- Three of these hang a plastic corner cover from a robot's deck.
- Above: an aluminium deck, 8 mm thick, with countersunk M5 screws that reach 8 mm below it.
- Below: the cover's floor, 3 mm thick, with M5 screws from underneath that reach 8 mm above it.
- Distance from the deck's underside to the floor's upper face: 101 mm.
- The cover carries a stop button. Someone may press it with 100 N, sideways to the posts.
- Dry side of the cover, 5 to 40 °C.
- 3,600 a year.

At 3,600 a year the part should need as few steps as possible: round 6061-T6 bar, sawn to 101 mm and tapped at both ends.

M5 threads, 12 mm deep, take the screws' 8 mm with room to spare. Both ends are alike, so the post can't go in upside down.

The diameter is 12 mm. If one post took the whole press, its top would see 100 N × 101 mm / 165 mm³ = 61 MPa, which the alloy bears easily. The 12 mm end face also gives the joint a foot to stand on, so the screw alone doesn't resist the tilt.

The model, in CadQuery:

```python
"""Cover post."""

import cadquery as cq

BASE_H = 322
BAND_Z = 210
COVER_T = 3
DECK_T = 8
DECK_Z = BASE_H - DECK_T
POST_D = 12
POST_TAP = 12
POST_L = DECK_Z - BAND_Z - COVER_T
PITCH = {3: 0.5, 4: 0.7, 5: 0.8, 6: 1, 8: 1.25, 10: 1.5, 12: 1.75}


def blind(body, thread, depth, face):
    """Tapped hole from the face; the tap drill goes three pitches further."""
    pitch = PITCH[thread]
    body = body.faces(face).workplane().hole(thread, depth)
    return body.faces(face).workplane().hole(thread - pitch, depth + 3 * pitch)


part = cq.Workplane("XY").circle(POST_D / 2).extrude(POST_L)
part = blind(part, 5, POST_TAP, "<Z")
part = blind(part, 5, POST_TAP, ">Z")

result = part
```
